At the free end of an actuator's lead screw, a plastic ring steadies the screw inside the hollow rod. We need the piece that this ring turns on.

It stands on a flat steel washer, 21 mm across. An M8 x 30 socket-head screw with a 13 mm head passes through it and through the washer, which is 4 mm thick, into the lead screw, and needs at least 13 mm of thread there. The ring is 10 mm long, 21.5 mm outside and 16.25 mm at its narrowest bore. It must float freely and can't be allowed off the end. The rod's bore is 22 mm.

If a limit switch fails, the rod's end strikes the screw's head, and 14 kN passes through this piece into the washer. It is greased and enclosed. Quantity: 6,000 a year.

This is a spacer that must take a blow, so it is steel. Nothing in it needs hardening, and free-cutting bar turns and drills quickly.

The body is 16 mm across, 0.25 mm under the ring's bore. A flange 19 mm across and 2 mm thick keeps the ring on and still clears the rod's bore by 1.5 mm all round. From washer to flange there is 10.25 mm, so tightening the screw can't pinch the ring. The whole is 12.25 mm long, which with the washer leaves 13.75 mm of the M8 in the lead screw.

The bore is 8.1 mm, a close fit that centres the sleeve on its screw. At 14 kN the body sees 14,000 / 150 mm² = 94 MPa. The ring under the screw's head is smaller, 68 mm² outside the bore's chamfer, and sees about 207 MPa.

The last cut faces it to length. The chamfer in the bore at the flanged end clears the radius under the screw's head.

The model, in CadQuery:

```python
"""Tip sleeve."""

import cadquery as cq

TIP_L = 10
TIP_SLEEVE_D = 16
TIP_SLEEVE_BORE = 8.1
TIP_FLANGE = (19, 2)
TIP_PLAY = 0.25
TIP_SLEEVE_L = TIP_L + TIP_PLAY + TIP_FLANGE[1]

flange_d, flange = TIP_FLANGE

sleeve = (
    cq.Workplane("XY")
    .circle(TIP_SLEEVE_D / 2)
    .extrude(TIP_SLEEVE_L - flange)
    .faces("<Z")
    .edges()
    .chamfer(0.5)
    .faces(">Z")
    .workplane()
    .circle(flange_d / 2)
    .extrude(flange)
    .faces(">Z")
    .workplane()
    .hole(TIP_SLEEVE_BORE)
    .faces(">Z")
    .edges()
    .chamfer(0.5)
)

result = sleeve
```
